We need a housing for the 10 inch touchscreen on the stacker's console. Staff look at it all day, so it should look finished. Volume is 200 a year.

Datum: the middle of the screen, on the plane behind its front flange, facing the user. The screen's body is 232 x 160 with 4 mm corners and goes back through your front face. Its flange, 250 x 182, stays outside and is drawn back against it by screws from behind. They enter a block on the screen's back, 110 x 100, that ends 63 behind the datum, and pull on a flat steel bracket that starts there. It is 292 wide, its top edge is at 117 with 30 mm corners, and your housing should end flush with it and bear on it.

Below, the console's sloping deck lies 104 under the datum at the front plane and 74 under it at the bracket. The bracket's foot bends forward onto the deck, inside your housing: 276 wide, 4 thick, and as far as 19 behind the datum. Fingers push with up to 100 N. It gets wiped with disinfectant.

Bracket and deck already close the back and the foot, so the housing is a shell open on both. That lets a mould of two halves release it straight forward, with no slides. At 200 a year the tool is most of the part's cost, so this matters more than the plastic. Black ABS needs no paint. Whether it stands the stores' disinfectant has to be tried.

The wall is 3 mm throughout, with one degree of draft from the 292 mm rear rim to the front. The front edges are rounded by 10, which still leaves a flat face under the whole flange.

The opening is 233 x 161, half a millimetre clear of the screen's body all round. The flange covers its edge by 8.5 at the sides and 10.5 above and below. The shell is held between flange and bracket, so it needs no bosses, and no sink marks show. The screen is 63 deep from its flange to the end of its block, which meets the bracket too, so a shell of 63 that is moulded 0.2 short would stay loose. The front face therefore stands 1 behind the datum, which makes the shell 62 deep. A soft foam tape, 2 thick, goes under the flange, and the screws press it to about 1. The foot is cut to the deck's slope with a gap of 0.2.

The strip of face below the opening would be too weak alone. It is 23 high, 3 thick and 284 long. Held only at its ends, it would take 100 x 284 / 8 = 3,550 N mm under a push of 100 N, which is 103 MPa, and ABS yields at about 40. The deck catches its lower edge, but the upper one would still tip inward. So a rib runs behind it from side wall to side wall, 25 deep, 1.5 thick at the face and 1.1 at its free edge, with its top 82 under the datum. The side walls are too thin to keep the ends of so stiff a strip from turning, so it has to stand 100 x 284 / 4 = 7,100 N mm. Strip and rib together have a section modulus of 252 mm3, which makes 28 MPa. The rib clears the bracket's foot and the screen's body by 2 each, and leaves the mould straight. The flange doesn't cover its last 17 at each end, but at half the wall's thickness it should leave no sink mark there.

The model, in FreeCAD:

```python
"""Screen housing."""

import math
import FreeCAD as App
import Part
from FreeCAD import Vector

SLOPE = 17.5                                  # the console's deck falls toward the front
COVER_BACK = -170
COVER_TOP = 1228
DECK_H = 22
SCREEN_Y, SCREEN_Z, SCREEN_TILT = -311, 1305, 8
HOUSING_W, HOUSING_TOP, HOUSING_D, HOUSING_T = 292, 117, 63, 3
TAPE_T = 1                                    # foam tape between face and flange, pressed from 2
RIB_Y, RIB_BACK, RIB_T = -82.75, -29, (1.5, 1.1)   # stiffens the strip below the opening: its middle, its free edge, its thickness at the face and there
SCREEN_BODY = (232, 160, 34)
X, Z = Vector(1, 0, 0), Vector(0, 0, 1)

DECK = App.Placement(Vector(0, COVER_BACK, COVER_TOP), App.Rotation(X, SLOPE))
SCREEN = App.Placement(Vector(0, SCREEN_Y, SCREEN_Z), App.Rotation(X, 90 - SCREEN_TILT))


def outline(x0, y0, x1, y1, radius, z):
    """A rectangle with rounded corners at height z."""
    arcs = []
    for x, y, start in ((x1 - radius, y1 - radius, 0), (x0 + radius, y1 - radius, 90),
                        (x0 + radius, y0 + radius, 180), (x1 - radius, y0 + radius, 270)):
        angles = [math.radians(start + a) for a in (0, 45, 90)]
        arcs.append([Vector(x + radius * math.cos(a), y + radius * math.sin(a), z) for a in angles])
    edges = []
    for here, there in zip(arcs, arcs[1:] + arcs[:1]):
        edges.append(Part.Arc(*here).toShape())
        edges.append(Part.LineSegment(here[-1], there[0]).toShape())
    return Part.Wire(edges)


def pad(width, height, z0, z1, radius):
    """A block between z0 and z1 with rounded upright edges."""
    wire = outline(-width / 2, -height / 2, width / 2, height / 2, radius, z0)
    return Part.Face(wire).extrude(Z * (z1 - z0))


def housing_body(inset):
    """All that lies behind the housing's face (inset 0) or its inside, with one degree of draft."""
    half, top, radius = HOUSING_W / 2 - inset, HOUSING_TOP - inset, 30 - inset
    face_z = -TAPE_T - inset
    draft = (face_z + HOUSING_D) * math.tan(math.radians(1))
    back = outline(-half, -170, half, top, radius, -HOUSING_D)
    front = outline(-half + draft, -170 + draft, half - draft, top - draft, radius - draft, face_z)
    body = Part.makeLoft([back, front], True, True)
    return body.makeFillet(10 - inset, [e for e in body.Edges if e.CenterOfMass.z > face_z - 0.01])


def make_screen_housing():
    """A shell open at its back and foot; the screen's flange clamps it against the bracket."""
    root, edge = (t / 2 for t in RIB_T)
    points = [(RIB_Y - root, -TAPE_T), (RIB_Y + root, -TAPE_T), (RIB_Y + edge, RIB_BACK), (RIB_Y - edge, RIB_BACK)]
    profile = Part.makePolygon([Vector(-HOUSING_W / 2, y, z) for y, z in points + points[:1]])
    rib = Part.Face(profile).extrude(X * HOUSING_W)
    hollow = housing_body(HOUSING_T).cut(rib)   # the rib is left standing in it, from side wall to side wall

    housing = housing_body(0).cut(hollow)
    housing = housing.cut(pad(SCREEN_BODY[0] + 1, SCREEN_BODY[1] + 1, -TAPE_T - HOUSING_T - 1, 1, 4))

    above_deck = Part.makeBox(800, 800, 400, Vector(-400, -400, DECK_H + 0.2))
    return housing.common(above_deck.transformed((SCREEN.inverse() * DECK).toMatrix()))


result = make_screen_housing()
Part.show(result)
```
